Each track frame of a firefighting robot hangs on cross members that stand out from the hull. Design one. All distances are outward from the hull's side.

- Its inner end meets a foot plate whose outer face is at 12 mm; its outer end meets a pad at 245 mm.
- It passes through two 8 mm frame plates, centred at 102 and 178 mm, whose openings will be cut to suit.
- Worst load: the whole loaded robot, 17 kN, on one member, at 140 mm.
- The track can also pull 10 kN along the ground at its peak, 340 mm below the member's axis.
- Wheels and springs leave a space 90 mm high and 65 mm fore and aft.
- Mud, water and heat; 96 a year.

Two loads shape this part: the weight bends it down, and the track's pull twists it and bends it fore and aft. A closed section handles both, so it is a length of 60 × 80 × 5 mm S355 hollow section, stood with the 80 mm side upright. It fits the space between wheels and springs and needs nothing but two square saw cuts, 233 mm apart.

At the foot plate the lever is 140 − 12 = 128 mm. With a section modulus of about 25,800 mm³, allowing for the rounded corners, bending is 17,000 × 128 / 25,800 = 84 MPa. If one member took all the twist, shear would be 10,000 × 340 / (2 × 55 × 75 × 5) = 82 MPa. The same pull also bends the member fore and aft, where the section modulus is about 21,900 mm³: 10,000 × 128 / 21,900 = 58 MPa. All at once, at a corner of the section, they come to √((84 + 58)² + 3 × 82²) = 201 MPa. The steel yields at 355 MPa, 1.8 times as much, which leaves room for shocks and welds.

The tube runs through both frame plates in one piece, so the plates can be welded all round it.

The part in FreeCAD (millimetres):

```python
"""Outrigger. z runs outward from its inner end, which lies 12 mm from the hull's side; y is upright."""

import FreeCAD as App
import Part
from FreeCAD import Vector

SKIN = 2
PLATE = 10
HULL_Y = 370
OUTRIGGER = (60, 80, 5)
FOOT_T = 12
SKIRT_Y = 627


def centred(width, height, length, radius):
    box = Part.makeBox(width, height, length, Vector(-width / 2, -height / 2, 0))
    corners = [e for e in box.Edges if e.BoundBox.ZLength > length / 2]
    return box.makeFillet(radius, corners)


section = OUTRIGGER
length = SKIRT_Y - SKIN - PLATE - HULL_Y - FOOT_T

width, height, wall = section
tube = centred(width, height, length, 2 * wall)
tube = tube.cut(centred(width - 2 * wall, height - 2 * wall, length, wall))

result = tube
Part.show(result)
```
